This lever passes through the slotted box of its partner in a pair of bone cutting forceps. It carries the left jaw and the right handle, and 3,000 are needed yearly.

Take the pivot as datum, with the tool shut, jaw up, seen from the front. The slot is 3.2 mm wide between 2.4 mm cheeks, in a box 13 mm wide. The cheeks are opened hot to let this lever's jaw through, then pressed back hot before the pin goes in. A 2.95 mm pin is fixed in the cheeks; this lever turns on it through 10.5°. Each cheek has a heel flat that starts 6.5 mm right and 10.8 mm down and rises 5° toward the middle. The cheeks' inside edges are chamfered there by 1 to 1.2 mm, to clear a fillet on this lever. The flats must stop the opening without wedging. The cheeks' top edge starts 6.5 mm left and 10 mm up, and curves up into the right jaw.

The 4.8 mm edge meets its partner on the centre line, its middle 40.6 mm up and 7.3 mm forward. Nothing else may touch first on closing. A 1 mm leaf spring, bent to a 90 mm radius, lies on the handle's inner face. Its M2.5 screw sits 18.9 mm right and 99.7 mm down, and enters 2.2 mm.

A hard squeeze puts 300 N on the handle 92 mm down and 680 N on the edge. Expect washing and 134 °C steam.

The slot sets the neck. At 3.15 mm thick it runs with 0.05 mm total play, and a 3 mm bore gives the pin the same clearance. The squeeze bends the neck by 300 × 92 = 27,600 N·mm. At the pivot, 13 mm wide less the bore, that is about 315 MPa. The neck is narrower at its ends, about 7.5 mm where it meets the jaw. There 680 × 28 ≈ 19,000 N·mm makes about 650 MPa. Where it meets the handle it is about 7.8 mm wide, and 300 × 80 = 24,000 N·mm makes about 750 MPa, the highest in the neck, before the notch effect of the step, against a yield of some 1,400 MPa at 52 HRC.

The neck is sunk from both faces of an 8 mm thick head, with 1 mm fillets at its roots, where the stress peaks. Its shoulders slant and stand back from the cheeks, so the edges meet first. Only a short land at the handle touches the heels, when the tool is fully open. It bears 6.6 to 7.4 mm from the pivot, against a friction arm of 10.2 mm, so it frees itself up to a friction coefficient of about 0.64.

I forge the lever in stainless 420 and mill it soft. The neck is ground before joining, because no wheel can reach it afterwards. The handle's inner face follows the spring's curve and is tapped for its screw. Hardening to 52 HRC follows.

CAD program (CadQuery, mm):

```python
"""Male half, drawn shut: pivot at the origin, jaw (the brief's "up") toward +Y, front toward +Z."""

from math import cos, degrees, radians, sin, tan
import cadquery as cq

SWING = 10.5  # degrees from shut to open; the edges then stand 7.4 apart
FAR = 150  # beyond every piece
BOX_W, BOX_T = 13, 8
FACE_END = -26  # the flat faces have run out into the handle here
NECK_T = 3.15
ROOT_GAP, ROOT_Y, ROOT_R = 0.25, 13.9, 4  # the roots stay apart, so that the edges meet first
JAW_ROOT_Y, JAW_ROOT_R = 12.6, 8
CORNER_Y, HEEL_Y = 10, -10.8  # outer corners of the cheeks, toward the jaw and toward the handle
HEEL_ANGLE, HEEL_L, HEEL_R = 5, 2.4, 3.5  # the flat, and the hollow beside it
LAND_L, LAND_RUN_OUT, LAND_R, TOOTH_R = 1.2, 0.7, 2.2, 0.5  # the land and its two round ends
SHOULDER_X, SHOULDER_Y, SHOULDER_ANGLE = -1.6, 14.6, 31  # elsewhere the male's shoulders stand back from the cheeks, under a full grip too
RUN_OUT_ANGLE, RUN_OUT_L, NECK_R = 10, 6.5, 1  # their fillets turn the inner corner and fade along the inner face
BORE = 3
JAW_ANGLE = 35
JAW_REACH = 37.4
BACK_Y, BACK_Z, BACK_R = 4, -5, 77
SCOOP_Y, SCOOP_Z, SCOOP_R = 17.5, 3, 3.5
FRONT_Y, FRONT_R = 21, 29
FACET = 0.5  # along both outer edges
FLANK_LEAN = 0.02  # over the length FAR; keeps each facet one even run from box to nose
TAPER_FROM, TAPER_R = 18, 100
NOSE_W, NOSE_DROP, NOSE_ANGLE, NOSE_R = 5.5, 2, 23, 3.5
BEVEL_ANGLE = 10  # ground; 42 degrees included at the edge
HOOK_ANGLE, HOOK_R = 52, 5
THROAT, THROAT_Y, THROAT_R = 2.2, 30.5, 10
THROAT_END, THROAT_RUN_OUT, HOOK_FROM, HOOK_RUN_OUT = 36, 2.2, 25, 3.2  # the cuts of throat and hook overlap
HANDLE_ANGLE, HANDLE_STRAIGHT, HANDLE_R, HANDLE_BOW = 14, 66, 90, 35
FLANK_END, FLANK_ANGLE, FLANK_R = -14, 18, 10  # where the flank of the box turns into the back of the handle
HANDLE_STOCK, DRAFT = 1, 6  # forged onto the inner face and milled off
HANDLE_ROWS = [  # along the inner face, width, depth, squareness
    (-3, 10.4, 7.6, 1), (1, 9.8, 7.3, 0.9), (5, 8.7, 6.6, 0.45), (9, 7.9, 6.3, 0.3), (14, 7.8, 6.2, 0.25),
    (21, 7.9, 6.2, 0.2), (31, 8.5, 6.1, 0.1), (42, 9.1, 6, 0), (53, 9.8, 6, 0), (63, 10.5, 6, 0),
    (73, 11.2, 5.9, 0), (83, 11.8, 5.7, 0), (93, 12, 5.5, 0), (102, 11.5, 4.9, 0), (108, 10.2, 4.2, 0),
    (112.5, 7.9, 3.2, 0), (115.3, 5.2, 2.2, 0), (116.6, 3, 1.5, 0), (117, 1.6, 1.1, 0)]
GROOVES, GROOVE_Y, GROOVE_PITCH = 19, -64.5, 3.1
GROOVE_R, GROOVE_DEPTH = 1, 0.45
GROOVE_WRAP, GROOVE_SWEEP = 9, 70  # each wraps round the back on that radius, through that angle
THREAD_D = 2.5
TAP_DRILL, TAP_DEPTH, DRILL_DEPTH = 2.05, 3.6, 4.3  # blind; the tap goes three pitches past the screw


def heading(angle):
    """Unit vector that leans from +Y toward +X."""
    return cq.Vector(sin(radians(angle)), cos(radians(angle)))


def on_circle(centre, radius, angle):
    """Point of a circle, at an angle from the local x."""
    return centre.x + radius * cos(radians(angle)), centre.y + radius * sin(radians(angle))


def fillet_polyline(plane, corners):
    """Open line through (point, radius) corners, rounded between its two ends."""
    points = [cq.Vector(point) for point, _ in corners]
    radii = [radius for _, radius in corners]
    path = plane.moveTo(points[0].x, points[0].y)
    for before, corner, after, radius in zip(points, points[1:], points[2:], radii[1:]):
        if radius == 0:
            path = path.lineTo(corner.x, corner.y)
            continue
        u, v = (before - corner).normalized(), (after - corner).normalized()
        half_angle = u.getAngle(v) / 2
        start = corner + u * (radius / tan(half_angle))
        middle = corner + (u + v).normalized() * (radius / sin(half_angle) - radius)
        end = corner + v * (radius / tan(half_angle))
        path = path.lineTo(start.x, start.y).threePointArc((middle.x, middle.y), (end.x, end.y))
    return path.lineTo(points[-1].x, points[-1].y)


ROOT = cq.Vector(ROOT_GAP, ROOT_Y)
CORNER, HEEL = cq.Vector(-BOX_W / 2, CORNER_Y), cq.Vector(BOX_W / 2, HEEL_Y)
HEEL_FLAT = heading(HEEL_ANGLE - 90)
BOW_START = -ROOT - heading(HANDLE_ANGLE) * HANDLE_STRAIGHT
BOW_CENTRE = BOW_START + heading(HANDLE_ANGLE + 90) * HANDLE_R
SEAT = BOW_CENTRE - cq.Vector(HANDLE_R, 0)  # the screw sits at the deepest point of the bow
HOOK_PLANE = cq.Plane((0, 0, 0), (1, 0, 0), (0, -sin(radians(JAW_ANGLE)), cos(radians(JAW_ANGLE))))


def across_handle(along):
    """The plane across the handle, with x toward its back."""
    out = heading(HANDLE_ANGLE - 90 - degrees(max(along - HANDLE_STRAIGHT, 0) / HANDLE_R))
    origin = BOW_CENTRE + out * HANDLE_R + heading(HANDLE_ANGLE) * max(HANDLE_STRAIGHT - along, 0)
    return cq.Plane(origin, out, out.cross(cq.Vector(0, 0, 1)))


def forged_handle():
    """The half-round handle, with stock and draft on its inner face."""
    sections = []
    for along, width, depth, square in HANDLE_ROWS:
        shape = [(0, 0.9), (0.8 + 0.3 * square, 1.25), (1.2 - 0.15 * square, 0.3 + 1.2 * square)]  # half round to square
        poles = [(x * (depth + HANDLE_STOCK) - HANDLE_STOCK, y * width / 2) for x, y in shape]
        section = (
            cq.Workplane(across_handle(along))
            .bezier(poles + [(x, -y) for x, y in reversed(poles)])
            .lineTo(-HANDLE_STOCK - width / 2 * tan(radians(DRAFT)), 0)
            .close()
        )
        sections.append(section.val())
    return cq.Workplane(obj=cq.Solid.makeLoft(sections))


def plan_outline():
    """A half from the front: inner face of the handle, shoulders, throat and flank."""
    flank = cq.Vector(-BOX_W / 2, FLANK_END)
    corners = [
        (BOW_START, 0), (-ROOT, ROOT_R), (HEEL + HEEL_FLAT * HEEL_L, HEEL_R), (HEEL, 0), ((BOX_W / 2, FAR), 0),
        ((-BOX_W / 2, FAR), 0), ((-BOX_W / 2, THROAT_END), 0), ((THROAT, THROAT_END), THROAT_RUN_OUT), ((THROAT, THROAT_Y), THROAT_R),
        ((ROOT_GAP, JAW_ROOT_Y), JAW_ROOT_R), (CORNER, 0), (flank, FLANK_R), (flank - heading(FLANK_ANGLE) * FAR, 0)]
    bow_from = 180 - HANDLE_ANGLE
    return (
        fillet_polyline(cq.Workplane("XY"), corners)
        .lineTo(*on_circle(BOW_CENTRE, HANDLE_R, bow_from + HANDLE_BOW))
        .threePointArc(on_circle(BOW_CENTRE, HANDLE_R, bow_from + HANDLE_BOW / 2), (BOW_START.x, BOW_START.y))
        .close()
    )


def side_outline():
    """The head from the side, before its faces are cut: the scoop and the sweep of the jaw."""
    scoop = cq.Vector(SCOOP_Y, SCOOP_Z + SCOOP_R)
    front = cq.Vector(FRONT_Y, SCOOP_Z + FRONT_R)
    back = cq.Vector(BACK_Y, BACK_Z + BACK_R)
    return (
        cq.Workplane("YZ")
        .moveTo(SCOOP_Y, SCOOP_Z)
        .threePointArc(on_circle(scoop, SCOOP_R, -90 - 37.5), on_circle(scoop, SCOOP_R, -90 - 75))
        .lineTo(FACE_END, BOX_T)
        .lineTo(FACE_END, -BOX_T)
        .lineTo(BACK_Y, BACK_Z)
        .threePointArc(on_circle(back, BACK_R, -90 + 17), on_circle(back, BACK_R, -90 + 34))
        .lineTo(*on_circle(front, FRONT_R, -90 + 50))
        .threePointArc(on_circle(front, FRONT_R, -90 + 25), (FRONT_Y, SCOOP_Z))
        .close()
    )


def nose_outline():
    """The outside of the jaw, seen along its edge: tapered flank and round nose."""
    nose = cq.Vector(NOSE_W, JAW_REACH - NOSE_DROP)
    corners = [
        ((BOX_W / 2 - FLANK_LEAN, -FAR), 0), ((BOX_W / 2, TAPER_FROM), TAPER_R), (nose, NOSE_R),
        (nose + heading(NOSE_ANGLE - 90) * (BOX_W / 2), 0), ((-BOX_W, JAW_REACH), 0), ((-BOX_W, -FAR), 0)]
    return fillet_polyline(cq.Workplane(HOOK_PLANE), corners).close()


def hook_outline():
    """What is cut from the jaw, seen along its edge: the hollow of the hook and the ground bevel."""
    edge = cq.Vector(0, JAW_REACH)
    corners = [
        ((-BOX_W, HOOK_FROM), 0), ((THROAT, HOOK_FROM), HOOK_RUN_OUT), ((THROAT, JAW_REACH - THROAT * tan(radians(HOOK_ANGLE))), HOOK_R),
        (edge, 0), (edge + heading(90 + BEVEL_ANGLE) * BOX_W, 0), ((-BOX_W, FAR), 0)]
    return fillet_polyline(cq.Workplane(HOOK_PLANE), corners).close()


def rough_head():
    """Box and jaw, shaped from the side and the outside only."""
    return (
        side_outline().extrude(BOX_W / 2 + 1, both=True)
        .intersect(nose_outline().extrude(FAR, both=True))
    )


def facet_edges(head):
    """The edges where the outside of the jaw meets its front and its back."""
    return head.edges().filter(lambda edge: edge.geomType() != "LINE" and edge.Center().x > 0)


def groove_floors(handle):
    """The deepest point of each grip groove."""
    floors = []
    for k in range(GROOVES):
        y = GROOVE_Y - k * GROOVE_PITCH
        ray = cq.Edge.makeLine((SEAT.x + HANDLE_STOCK, y, 0), (-FAR, y, 0))  # from inside the handle out through its back
        inside = ray.intersect(handle.val())
        floors.append(cq.Vector(min(vertex.X for vertex in inside.Vertices()) + GROOVE_DEPTH, y, 0))
    return floors


def lever():
    """What the two halves share, with the jaw on +X and the handle on -X."""
    handle = forged_handle()
    half = (
        facet_edges(rough_head()).chamfer(FACET)
        .intersect(cq.Workplane(across_handle(0)).rect(2 * FAR, 2 * FAR).extrude(FAR))
        .union(handle)
        .intersect(plan_outline().extrude(FAR, both=True))
        .cut(hook_outline().extrude(FAR, both=True))
    )
    face_cut = cq.Workplane("XY").box(3 * BOX_W, FRONT_Y - FACE_END, BOX_T, centered=(True, False, True))
    for z in (BOX_T, -BOX_T):  # faces of the box
        half = half.cut(face_cut.translate((0, FACE_END, z)))

    groove = (
        cq.Workplane("XY")
        .moveTo(-GROOVE_WRAP - GROOVE_R, 0)
        .circle(GROOVE_R)
        .revolve(GROOVE_SWEEP, (0, 0, 0), (0, 1, 0))
        .rotate((0, 0, 0), (0, 1, 0), -GROOVE_SWEEP / 2)
    )
    for floor in groove_floors(handle):
        half = half.cut(groove.translate(floor + cq.Vector(GROOVE_WRAP, 0)))

    seat = cq.Workplane("YZ", origin=SEAT.toTuple())
    return (
        half
        .cut(seat.circle(TAP_DRILL / 2).extrude(-DRILL_DEPTH))
        .cut(cq.Workplane("YZ", origin=SEAT.toTuple()).circle(THREAD_D / 2).extrude(TAP_DEPTH, both=True))
        .cut(cq.Workplane("XY").circle(BORE / 2).extrude(2 * BOX_T, both=True))
    )


def neck_outline():
    """What is cut from both faces of the male to leave its neck: a clear shoulder at the jaw, and the land at the handle."""
    touch = heading(90 + SWING) * HEEL.x + heading(SWING) * HEEL.y
    land = heading(HEEL_ANGLE - 90 + SWING)
    outer, inner = touch - land * LAND_RUN_OUT, cq.Vector(SHOULDER_X, SHOULDER_Y)
    fade = inner + heading(RUN_OUT_ANGLE) * RUN_OUT_L
    aside = cq.Vector(BOX_W, 0)
    corners = [
        (inner - heading(90 - SHOULDER_ANGLE) * BOX_W, 0), (inner, NECK_R), (fade, 0), (fade + aside, 0),
        (outer + heading(90 - SWING) * BOX_W, 0), (outer, LAND_R), (touch + land * LAND_L, TOOTH_R),
        (-inner, NECK_R), (-fade, 0), (-fade - aside, 0)]
    return fillet_polyline(cq.Workplane("XY", origin=(0, 0, NECK_T / 2)), corners).close()


recess = neck_outline().extrude(BOX_T).faces("<Z").edges().fillet(NECK_R)
male = lever().mirror("YZ").cut(recess).cut(recess.mirror("XY"))

result = male
```
